Inside a sealed camera pod, this bracket holds the camera behind the window. The camera and front plate are assembled on the bench, then slid into the pod as one unit.

Datum: the viewing axis, and the back of the front plate.

- Front plate: two M3 threads, 16 mm each side of the axis and 48 mm below it.
- Camera: up to 0.5 kg, with its weight about 54 mm behind the plate. Its flat foot is 30 mm below the axis and 50 mm wide, with M3 threads on the centre line, 26 and 74 mm behind the plate.
- Free room: 70 mm wide, down to 60 mm below the axis.
- The pod tilts 90° up and down; a given view must come back the same.
- Dry inside; 400 a year.

Two flat faces at right angles are all that's needed, so this is a folded angle of 2 mm 5052, laser-cut with its four 3.4 mm holes. It carries the camera from the front plate alone, which lets the unit slide in without reaching into the pod.

The shelf is 52 mm wide, just over the camera's foot, and reaches 94 mm back, past the rear screw. The front leg folds down, away from the lens, and ends 56 mm below the axis.

A 0.5 kg camera bends the sheet by 4.9 N × 54 mm = 265 N mm, about 8 MPa at the fold. Stiffness matters more: between the two pairs of screws the bracket gives by roughly 0.2° when level. That changes with tilt but is the same each time the camera returns to a view, so I accept it.

The part in CadQuery (millimetres):

```python
"""Camera shelf. The origin lies on the viewing axis, 128 mm behind the back of the front plate; y is up and z points forward, to the window."""

import cadquery as cq

THIN = 2
CLEAR = {2: 2.4, 3: 3.4, 4: 4.5, 5: 5.5, 6: 6.6, 8: 9}  # clearance holes
FACE_Z = 128
SHELF_Y, SHELF_HOLES, CAMERA_HOLE_Z = -30, [(s * 16, -48) for s in (-1, 1)], (54, 102)

back = FACE_Z - 2 * THIN - 90
bottom = SHELF_Y - 2 * THIN - 22

shelf = (
    cq.Workplane("YZ")
    .polyline([
        (SHELF_Y, back),
        (SHELF_Y, FACE_Z),
        (bottom, FACE_Z),
        (bottom, FACE_Z - THIN),
        (SHELF_Y - THIN, FACE_Z - THIN),
        (SHELF_Y - THIN, back),
    ])
    .close()
    .extrude(52 / 2, both=True)
)

# the bend
shelf = shelf.edges(cq.selectors.NearestToPointSelector((0, SHELF_Y - THIN, FACE_Z - THIN))).fillet(THIN)
shelf = shelf.edges("|X and >Y and >Z").fillet(2 * THIN)

shelf_screws = (
    cq.Workplane("XY", origin=(0, 0, FACE_Z - THIN))
    .pushPoints(SHELF_HOLES)
    .circle(CLEAR[3] / 2)
    .extrude(THIN)
)
camera_screws = (
    cq.Workplane("XZ", origin=(0, SHELF_Y, 0))
    .pushPoints([(0, z) for z in CAMERA_HOLE_Z])
    .circle(CLEAR[3] / 2)
    .extrude(THIN)
)

result = shelf.cut(shelf_screws).cut(camera_screws)
```
